To pick up a small cup, a robot arm slides this flat hand along the table and lifts. The cup weighs 15 g, is 40 mm high and tapers from 45 mm at the rim to 30 mm at the foot. The datum is the middle of the hand's rear edge, on its top face. An upright, 25 mm wide and 5 mm thick, stands on that face flush with the rear edge and carries the hand. The cup's centre should lie no more than 55 mm ahead of the datum, because the arm's stand tips easily, and the hand must be as light as possible. Pupils steer by joystick, so the approach won't be exact. The arm keeps the underside 2 mm off the table. Dry room; one is needed a year.

The hand has to get round the foot yet stop the rim. With the hand 2 mm off the table, its top edge meets the cup where that is 33 mm across. A slot 37 mm wide leaves 2 mm a side there for steering errors, and the 45 mm rim overlaps it by 4 mm a side. The cup settles on its taper in the slot's round end, centred 50 mm ahead of the rear edge.

I cut it with a sharp knife from 5 mm foam board, which is light and low enough to slide in near the cup's foot. A laser would melt the board's polystyrene core and could set it alight. The tines run on to 83 mm, so they are round the cup before it seats. They are 16.5 mm wide, and so is the bow behind the slot.

The 25 mm neck matches the upright. In front of it the cup gives 0.147 x 45 / (25 x 5² / 6) = 0.06 MPa. The front stays open, so the cup can still slide out.

The model, in FreeCAD:

```python
"""Fork. The origin is the middle of the rear edge on the underside, 5 mm below the datum; z is up and the tines point to -Y."""

import math

import FreeCAD as App
import Part
from FreeCAD import Vector

BOARD_T = 5
NECK_W = 25
FORK_W, FORK_SLOT, FORK_CENTRE, FORK_L = 70, 37, 50, 83


def fork_outline():
    neck = NECK_W / 2
    outer = FORK_W / 2
    inner = FORK_SLOT / 2

    # The bow runs from the side of the neck to the side of the tine
    angle = math.acos(neck / outer)
    bow_y = -FORK_CENTRE + outer * math.sin(angle)
    mid_x = outer * math.cos(angle / 2)
    mid_y = -FORK_CENTRE + outer * math.sin(angle / 2)

    neck_left = Vector(-neck, bow_y, 0)
    neck_right = Vector(neck, bow_y, 0)
    outer_left = Vector(-outer, -FORK_CENTRE, 0)
    outer_right = Vector(outer, -FORK_CENTRE, 0)
    inner_left = Vector(-inner, -FORK_CENTRE, 0)
    inner_right = Vector(inner, -FORK_CENTRE, 0)

    edges = []
    edges += Part.makePolygon([neck_left, Vector(-neck, 0, 0), Vector(neck, 0, 0), neck_right]).Edges
    edges.append(Part.Arc(neck_right, Vector(mid_x, mid_y, 0), outer_right).toShape())
    edges += Part.makePolygon([outer_right, Vector(outer, -FORK_L, 0), Vector(inner, -FORK_L, 0), inner_right]).Edges
    edges.append(Part.Arc(inner_right, Vector(0, -FORK_CENTRE + inner, 0), inner_left).toShape())
    edges += Part.makePolygon([inner_left, Vector(-inner, -FORK_L, 0), Vector(-outer, -FORK_L, 0), outer_left]).Edges
    edges.append(Part.Arc(outer_left, Vector(-mid_x, mid_y, 0), neck_left).toShape())
    return Part.Face(Part.Wire(edges))


outline = fork_outline()
board = outline.extrude(Vector(0, 0, BOARD_T))

result = board
Part.show(result)
```
